Design the last straight length of a drone's port wing, x=1670 to 2100 mm from the aircraft's centre line (y aft, z up).

At x=1670 it is glued to a shell whose section spans y=51 to 326. At x=2100 a tip is glued on, y=146 to 291. Both are 12.5% thick with 3.5% camber, at 2°, and their mean lines pass z=487 at a third of the chord.

Two carbon tubes come from inboard at z=486. One, 20.6 mm across at y=132, stops at x=1786. The other, 9.8 mm at y=208, runs right through. The shell must be free to grow along both.

An aileron fills the trailing edge as far as x=2052. Its hinge line runs from (1670, 254.8, 482.4) to (2052, 245, 484), and its round nose tapers from 10.7 to 7.7 mm radius. It swings 20° each way on an 8×6 mm bush at x=2028. A 3 mm lamp lead passes at y=184.

Lift reaches 115 N in a gust. Forty a year.

At 115 N the tubes can carry the bending, and the shell has to hold the section, pass lift to them and carry the twist. Past x=1786 one round tube is left, on which the shell could turn: about 78 N of lift acts some 57 mm ahead of it, and these 4.4 N m put only 0.5 MPa of shear into the skin. I make it a 1 mm skin in sintered PA12, which prints the ribs and hinge lug in one piece.

Four ribs of 1.2 mm stand at both ends and at x=1780 and 1940. The one at 1780 sits just short of the thick tube's end, so that tube still supports it. The ribs have collars, 8 mm long on the inner two and about half that at the ends, with 0.25 mm of room a side. They slide, because nylon grows far more than carbon in the sun.

The rear web follows the aileron's nose, and the cove leaves 1 mm round it. A 6 mm wide lug at x=2028 takes the bush in an 8.1 mm bore. Beyond x=2052 the trailing edge is fixed and gives the tip a full section to bond to. Holes in the ribs pass the lamp's lead.

CAD program (build123d, mm):

```python
"""Port end wing."""

import functools
import math
from bisect import bisect
from build123d import *

GLUE = 0.1
PLAY = 0.3  # between printed pieces that come apart
BOND = 0.15
SLIDE = 0.25
PILOT = {2.2: 1.7, 2.9: 2.3}  # holes for thread-forming screws
LAP = 12  # spigot from one shell into the next
PLUG_D = 14
WING = [(115, 28, 396), (1155, 28, 356), (1400, 31, 343), (1600, 44, 331), (1800, 70, 316), (1950, 102, 303), (2100, 146, 291)]
WING_Z, WING_THICK, WING_CAMBER, WING_INCIDENCE = 487, 0.125, 0.035, 2
WING_JOINTS = (115, 600, 700, 1155, 1670, 2100)  # at 115 one shell slides in the next, and the outer panel parts at 1155; the other joints are bonded
SPAR_SETBACK = 4
SKIN, RIB, BAY_LENGTH, TRAILING_EDGE = 1, 1.2, 165, 1.6
COLLAR = (1.5, 8)
SPAR_Y, REAR_SPAR_Y, SPAR_Z, LOOM_Y, LOOM_Z = 132, 208, 486, 184, 483
BOX, BOX_ROUND, BOX_END = (70, 35, 1.5), 4.2, 680  # the torsion box from boom to boom: width, depth and wall
SPAR, REAR_SPAR, JOINER, REAR_JOINER = (28, 2), (12, 1), (23.8, 1.5), (9.8, 0.9)  # carbon tubes outboard of it: diameter and wall; the joiners are bonded in their panel while plugged into the spars
JOINER_X = (905, 1505)
TIP_SPAR, TIP_SPAR_X, END_RIB_X = (20.6, 1), (1420, 1786), (1780, 1940)
LOOM_HOLE = 18
TAIL_Y = 1372
TAIL_SWEEP = 0.05
TAIL_CHORD = 145
TAIL_THICK = 0.13
TAIL_JOINTS = (68, 430, 789)
TAIL_SPAR = (12, 1)
TAIL_SPAR_X = (22, 764)
TAIL_SPAR_AT = 27
TAIL_LOOM_AT = 42
TAIL_HINGE_AT = 88
HINGES = {"flap": ((115, 295, 480.6), (1155, 268, 480.6), (135, 603, 1135), 400, 90, 15.6),
          "aileron": ((1155, 268, 480.3), (2052, 245, 484), (1180, 1650, 2028), 1604, 90, 14.4),
          "ruddervator": (*((x, TAIL_Y + TAIL_SWEEP * x + TAIL_HINGE_AT, 0) for x in (TAIL_JOINTS[0], 767)), (90, 410, 745), 200, 42, 11)}
BUSH = (6.1, 8, 6)
LUG_R = 5.8
SERVO = (38, 32, 15)
SERVO_OFFSET = 8
EAR = (9, 2)
EAR_SCREW = (-43.5, 10)
SERVO_LUG, LUG_SCREW = 12, (8, -17)  # a third ear, at the output end, is screwed down in the pushrod's plane
SERVO_PLUG = (9, 7, 8)
SERVO_LEAD_Z = -5.4
BLISTER = (50, 38, 9.5)
ARM_R = 22
ARM_X = (2, 5)
ARMS = {"flap": 15, "aileron": ARM_R, "ruddervator": ARM_R}  # the short arm gears the flap down
CUT = Mode.SUBTRACT
FAR = 3000


def block(x0, x1, y0, y1, z0, z1, mode=Mode.ADD):
    """A box between those limits, in the part that is being built."""
    add(Solid.make_box(abs(x1 - x0), abs(y1 - y0), abs(z1 - z0), Plane((min(x0, x1), min(y0, y1), min(z0, z1)))), mode=mode)


def peg(a, b, d, mode=Mode.ADD):
    """A cylinder from a to b, in the part that is being built."""
    run = Vector(b) - Vector(a)
    add(Solid.make_cylinder(d / 2, run.length, Plane(a, z_dir=run)), mode=mode)


def facing(at, way, across=None):
    """The place at a point whose z looks that way."""
    return Location(Plane(at, x_dir=across, z_dir=way))


def through(rows, s):
    """The other columns at s, on curves that pass through the rows and never overshoot them."""
    rates = [[(v - u) / (b[0] - a[0]) for u, v in zip(a, b)] for a, b in zip(rows, rows[1:])]
    slopes = [rates[0], *([2 * p * q / (p + q) if p * q > 0 else 0 for p, q in zip(a, b)] for a, b in zip(rates, rates[1:])), rates[-1]]
    k = min(max(bisect([r[0] for r in rows], s) - 1, 0), len(rows) - 2)
    h = rows[k + 1][0] - rows[k][0]
    t = (s - rows[k][0]) / h
    return [(1 + 2 * t) * (1 - t) ** 2 * a + t * (1 - t) ** 2 * h * p + t * t * (3 - 2 * t) * b + t * t * (t - 1) * h * q for a, b, p, q in zip(rows[k], rows[k + 1], slopes[k], slopes[k + 1])][1:]


def spaced(a, b, count):
    return [a + (b - a) * k / (count - 1) for k in range(count)]


def wing_row(x):
    """Leading edge, trailing edge, thickness, height, camber and incidence of the wing at x."""
    front, back = through(WING if x > WING[1][0] else WING[:2], max(x, WING[0][0]))
    return front, back, WING_THICK * (back - front), WING_Z, WING_CAMBER, WING_INCIDENCE


def tail_row(x):
    front = TAIL_Y + TAIL_SWEEP * x
    return front, front + TAIL_CHORD, TAIL_THICK * TAIL_CHORD, 0, 0, 0


def foil_at(row, y):
    """Height of the mean line, and half the thickness, of a four-digit aerofoil at y."""
    front, back, thick, z, camber, incidence = row
    u = max((y - front) / (back - front), 0)
    mean = z + (back - front) * (camber * (4 * u * (1 - u) - 8 / 9) - math.tan(math.radians(incidence)) * (u - 1 / 3))
    return mean, 5 * thick * (0.2969 * math.sqrt(u) - 0.126 * u - 0.3516 * u**2 + 0.2843 * u**3 - 0.1036 * u**4) + u * TRAILING_EDGE / 2


def foil(row, x=0, inset=0):
    """The aerofoil's outline across X; with inset, the room in it, which ends where the skins close in."""
    front, back = row[:2]
    if inset > 0:
        back = max(y for y in spaced(front, back, 400) if foil_at(row, y)[1] > inset + 0.7)

    def skin(t):
        y = front + (back - front) * t * t
        mean, half = foil_at(row, y)
        return Vector(x, y, mean + math.copysign(half, t))

    ts = spaced(-1, 1, 25)
    points = [skin(t) + (skin(t + 1e-4) - skin(t - 1e-4)).normalized().cross(Vector(inset, 0, 0)) for t in ts]
    return Wire([Edge.make_spline(points, parameters=ts), Edge.make_line(points[-1], points[0])])


def aerofoil(row_at, x0, x1, inset=0):
    """A length of wing or tail."""
    count = 6 if row_at is wing_row and x1 > WING_JOINTS[3] + LAP else 2
    return Solid.make_loft([foil(row_at(x), x, inset) for x in spaced(x0, x1, count)])


def row_of(kind):
    return tail_row if kind == "ruddervator" else wing_row


def hinge_point(kind, x):
    a, b = map(Vector, HINGES[kind][:2])
    return a + (b - a) * ((x - a.X) / (b.X - a.X))


def hinge_place(kind, x):
    """On the hinge line at x: X runs outward along it, Y forward, and Z out of the face that carries the horn."""
    way = (hinge_point(kind, 1) - hinge_point(kind, 0)).normalized()
    return facing(hinge_point(kind, x), way.cross(Vector(0, -1, 0)), way)


def servo_place(kind):
    x, rod, high = HINGES[kind][3:]
    return hinge_place(kind, x) * Pos(0, math.sqrt(rod**2 - (high + ARMS[kind] - ARM_R) ** 2), high)


def nose_radius(kind, x):
    return foil_at(row_of(kind)(x), hinge_point(kind, x).Y)[1] + 0.9


def hinge_nose(kind, x0, x1, grow, mode=Mode.ADD):
    """The cone about the hinge line that a surface's nose and its cove follow, a little longer than x0 to x1."""
    length = (hinge_point(kind, x1) - hinge_point(kind, x0)).length + 4
    add(Solid.make_cone(nose_radius(kind, x0) + grow + 0.05, nose_radius(kind, x1) + grow, length, Plane(hinge_point(kind, x0 - 2), z_dir=Plane(hinge_place(kind, x0)).x_dir)), mode=mode)


def behind_hinge(kind, x0, x1, radii=0, ahead=0, mode=Mode.ADD):
    """All that lies aft of a line so many nose radii and millimetres ahead of the hinge."""
    edge = [(x + past, hinge_point(kind, x).Y - radii * nose_radius(kind, x) - ahead, -FAR) for x, past in ((x0, -2), (x1, 2))]
    add(Solid.extrude(Face(Wire.make_polygon([*edge, (x1 + 2, FAR, -FAR), (x0 - 2, FAR, -FAR)])), (0, 0, 2 * FAR)), mode=mode)


def slab(x0, x1, mode=Mode.ADD):
    block(x0, x1, -FAR, FAR, -FAR, FAR, mode)


def tail_point(x, behind, z=0):
    return Vector(x, tail_row(x)[0] + behind, z)


def spars_in(kind):
    """Both ends and the diameter of each tube that runs through that panel."""
    if kind == "ruddervator":
        return [(*(tail_point(x, TAIL_SPAR_AT) for x in (0, TAIL_SPAR_X[1] + SPAR_SETBACK)), TAIL_SPAR[0])]
    tubes = {"flap": ((SPAR, SPAR_Y, WING_JOINTS[2], FAR), (REAR_SPAR, REAR_SPAR_Y, WING_JOINTS[2], FAR)),
             "aileron": ((JOINER, SPAR_Y, 0, JOINER_X[1]), (TIP_SPAR, SPAR_Y, 0, TIP_SPAR_X[1]), (REAR_JOINER, REAR_SPAR_Y, 0, FAR))}
    return [(Vector(start, y, SPAR_Z), Vector(end + SPAR_SETBACK, y, SPAR_Z), size[0]) for size, y, start, end in tubes[kind]]


def box_section(grow=0):
    """The torsion box's outline, so much larger a side."""
    with BuildSketch(mode=Mode.PRIVATE) as outline:
        RectangleRounded(BOX[0] + 2 * grow, BOX[1] + 2 * grow, BOX_ROUND + grow)
    return outline.sketch


def box_way(x0, x1, grow, mode=Mode.ADD):
    extrude(Plane.YZ.offset(x0) * Pos(SPAR_Y, SPAR_Z) * box_section(grow), amount=x1 - x0, mode=mode)


def collar(a, b, d, x, length, wall=COLLAR[0]):
    """Round the tube from a to b, at x."""
    peg(*(a + (b - a) * ((at - a.X) / (b.X - a.X)) for at in (x - length / 2, x + length / 2)), d + 2 * (SLIDE + wall))


def rib(kind, x):
    """A rib at x with a collar on each spar and a way for the loom; most wing ribs up to x=1682 have a lightening hole too."""
    row = row_of(kind)(x)
    with BuildPart(mode=Mode.PRIVATE) as part:
        slab(x - RIB / 2, x + RIB / 2)
        if kind == "ruddervator":
            holes = [(row[0] + TAIL_LOOM_AT, 0, 7)]
        else:
            y = row[0] + 0.12 * (row[1] - row[0])
            holes = [(LOOM_Y, LOOM_Z, LOOM_HOLE) if kind == "flap" else (LOOM_Y, SPAR_Z, min(PLUG_D + 2 * GLUE, row[2] / 2))]
            holes += [(y, foil_at(row, y)[0], row[2] / 2.4)] * (x < WING_JOINTS[4] + LAP and abs(x - WING_JOINTS[3]) > LAP)
        for y, z, d in holes:
            peg((x - RIB, y, z), (x + RIB, y, z), d, CUT)
        for a, b, d in spars_in(kind):
            if a.X < x < b.X:
                collar(a, b, d, x, COLLAR[1])
        if kind == "ruddervator":  # the collar is run into both skins
            spar_y = tail_point(x, TAIL_SPAR_AT).Y
            block(x - COLLAR[1] / 2 - 0.5, x + COLLAR[1] / 2 + 0.5, spar_y - TAIL_SPAR[0] / 2, spar_y + TAIL_SPAR[0] / 2, -FAR, FAR)
        if kind == "flap" and x < BOX_END:
            block(x - COLLAR[1] / 4, x + COLLAR[1] / 4, SPAR_Y - BOX[0] / 2 - 2, SPAR_Y + BOX[0] / 2 + 2, -FAR, FAR)
    return part.part


def rib_stations(x0, x1):
    return spaced(x0 + RIB / 2, x1 - RIB / 2, max(round((x1 - x0) / BAY_LENGTH), 3) + 1)


def panel(kind, x0, x1, cove=None, ribs=None, inside=None, bonded=0):
    """A length of wing or tail: skins, ribs and rear web; from cove[0] to cove[1] the cove, hinge lugs and servo bay of a control surface.
    inside: further bosses; bonded: how far from x0 its collars are bonded on the spars, on which the others slide."""
    row_at, (_, _, bearings, servo_x, _, _) = row_of(kind), HINGES[kind]
    ribs = ribs or rib_stations(x0, x1)
    lugs = [hinge_place(kind, x) for x in bearings if cove and x0 < x < x1]
    with BuildPart(mode=Mode.PRIVATE) as part:
        add(aerofoil(row_at, x0, x1))
        with BuildPart(mode=CUT):  # the bays between the ribs
            add(aerofoil(row_at, x0 - 1, x1 + 1, SKIN))
            with BuildPart(mode=CUT):
                if x0 < 0:
                    block(x0 - 2, x1 + 2, HINGES[kind][0][1] - 14, FAR, -FAR, FAR)
                else:
                    behind_hinge(kind, x0, x1, 1, 1 + RIB + 0.5 * (cove not in (None, (x0, x1))))
                add([rib(kind, x) for x in ribs] + ([inside] if inside else []))
                if kind == "aileron" and x0 < servo_x < x1:  # a pad on the web, ahead of the horn
                    with Locations(hinge_place(kind, servo_x)):
                        block(ARM_X[0] - 3, ARM_X[1] + 3, 0, nose_radius(kind, servo_x) + 2 + RIB, -ARM_R, ARM_R)
        if cove:
            with BuildPart(mode=CUT):
                hinge_nose(kind, *cove, 1)
                behind_hinge(kind, *cove, 0.65, 0.6)
                if x0 < servo_x < x1:  # room for the horn
                    with Locations(hinge_place(kind, servo_x)):
                        block(ARM_X[0] - 1.5, ARM_X[1] + 1.5, 0, nose_radius(kind, servo_x) + 1.4, 2, ARM_R)
                slab(cove[0] - 1, cove[1] + (cove[1] == x1), Mode.INTERSECT)
                with Locations(lugs):
                    block(-BUSH[2] / 2, BUSH[2] / 2, 0, ARM_R, -LUG_R, LUG_R, CUT)
                    peg((-BUSH[2] / 2, 0, 0), (BUSH[2] / 2, 0, 0), 2 * LUG_R, CUT)
        if x0 < servo_x < x1:
            with Locations(servo_place(kind) * Pos(0, -SERVO_OFFSET, 0)):
                block(-BLISTER[0] - 2, SERVO_LUG + 2, -BLISTER[1] / 2 - 2, BLISTER[1] / 2 + 2, -EAR[1] / 2, -SERVO[2] / 2 - 2)
        with BuildPart(mode=CUT):
            if kind == "flap" and x0 < BOX_END:
                box_way(x0 - 1, x1 + 1, BOND if bonded else SLIDE)
            for a, b, d in (spar for spar in spars_in(kind) if spar[0].X < x1 and spar[1].X > x0):
                start, middle, end = (a + (b - a) * ((x - a.X) / (b.X - a.X)) for x in (x0 - 3, x0 + bonded, min(x1 + 3, b.X)))
                if bonded:
                    peg(start, end, d + 2 * BOND)
                if middle.X < end.X:
                    peg(middle if bonded else start, end, d + 2 * SLIDE)
            for at in lugs:
                with Locations(at):
                    peg((-4, 0, 0), (4, 0, 0), BUSH[1] + GLUE)
            if x0 < servo_x < x1:  # the servo's pocket and screw holes, and a window through which its plug is drawn out
                with Locations(servo_place(kind) * Pos(0, -SERVO_OFFSET, 0)):
                    block(-SERVO[0] - PLAY, PLAY, -SERVO[1] / 2 - PLAY, SERVO[1] / 2 + PLAY, 5, -SERVO[2] / 2 - PLAY)
                    block(0, ARM_X[1] + 2.5, SERVO_OFFSET - 9, SERVO[1] / 2 + PLAY, 5, -SERVO[2] / 2 - PLAY)
                    block(-BLISTER[0] - PLAY, SERVO_LUG + PLAY, -BLISTER[1] / 2 - PLAY, BLISTER[1] / 2 + PLAY, 5, -EAR[1] / 2)
                    block(-BLISTER[0], -SERVO[0], -SERVO_PLUG[1] / 2 - 1, SERVO_PLUG[1] / 2 + 1, 0, -SERVO[2] / 2 - 2.1)
                    block(-BLISTER[0] - 2.1, -SERVO[0], -2.5, 2.5, SERVO_LEAD_Z + 2, -SERVO[2] / 2 - 2.1)
                    for y in (-EAR_SCREW[1], EAR_SCREW[1]):
                        peg((EAR_SCREW[0], y, 0), (EAR_SCREW[0], y, -9.6), PILOT[2.9])
                    peg((LUG_SCREW[0], LUG_SCREW[1] + SERVO_OFFSET, 0), (LUG_SCREW[0], LUG_SCREW[1] + SERVO_OFFSET, -SERVO[2] / 2), 4)
    return part.part


AILERON_END = (WING_JOINTS[4], HINGES["aileron"][1][0])


@functools.cache
def make_port_end_wing():
    return panel("aileron", *WING_JOINTS[4:], cove=AILERON_END, ribs=[WING_JOINTS[4] + RIB / 2, *END_RIB_X, WING_JOINTS[5] - RIB / 2])


result = make_port_end_wing()
```
